Under the chin of a foam drone, two self-tapping screws of 2.2 mm pull a plastic nose frame against the body. The foam between screw head and frame would crush, and the joint would go loose. Design what carries that force past the foam.

The screw's axis is vertical. The hole in the foam is 4.84 mm across, and opens below into a 7.1 mm counterbore. From the counterbore's seat up to the frame's lug is 3.13 mm, measured on the axis; foam fills 3 mm of it. The lug's underside isn't square to the screw: it leans 18.6 degrees. The screw's head is 4.2 mm across.

Apart from tightening, expect up to 7 N on one screw in a hard landing. It must stay in the foam when the screw is out. Two per aircraft make 6,000 a year; outdoor use, dry.

Tightening should squeeze plastic against plastic and leave the foam alone. A short flanged tube does that: the head bears on its flange, and its far end bears on the lug.

That end is cut at 18 degrees, which matches the lug to about 0.05 mm across the shank. A square end would touch on one edge only and push the screw sideways. On the axis the shank is 3.15 mm long; round its rim it runs from about 2.4 to 3.9 mm. A shank of 3 mm would bridge the foam but end 0.13 mm short of the lug, and the screw would first squeeze the foam by up to that much. At 3.15 mm it reaches the lug, and the glue under the flange takes up the few hundredths that it is over.

The shank is 4.8 mm across, with 1 degree of taper for the mould and for an easy start in the hole. A 2.5 mm bore clears the screw and leaves a wall of about 1.1 mm. The 7 mm flange, 1.2 mm thick, sits in the counterbore and is wider than the screw's head.

It is moulded in ABS and glued in. The leaning end must be turned to the lug before the glue sets.

The model, in build123d:

```python
"""Chin sleeve, drawn upside down: the flange is on top, and z = 0 is its face on the counterbore's seat."""

import math
from build123d import *

CLEAR_D = 2.5
CAP_LEAN = 18
SLEEVE_D, SLEEVE_SHANK, SLEEVE_FLANGE_D, FLANGE = 4.8, 3.15, 7, 1.2     # on its axis the shank spans the 3.13 from seat to lug


def slope(degrees):
    return math.tan(math.radians(degrees))


def peg(plane, x, y, start, end, d, draft=0.0):
    """A round peg or hole along the plane's normal, d across at its start and widening by the draft toward its end."""
    base = Plane(plane.from_local_coords((x, y, start)), x_dir=plane.x_dir, z_dir=plane.z_dir * math.copysign(1, end - start))
    length = abs(end - start)
    return Solid.make_cone(d / 2, d / 2 + length * slope(draft), length, base) if draft else Solid.make_cylinder(d / 2, length, base)


lean = CAP_LEAN

with BuildPart() as part:
    Cylinder(SLEEVE_FLANGE_D / 2, FLANGE, align=(Align.CENTER, Align.CENTER, Align.MIN))
    add(peg(Plane.XY, 0, 0, 0, -2 * SLEEVE_SHANK, SLEEVE_D, -1))
    Hole(CLEAR_D / 2)
    split(bisect_by=Plane(Pos(0, 0, -SLEEVE_SHANK) * Rot(lean, 0, 0)))

result = part.part
```
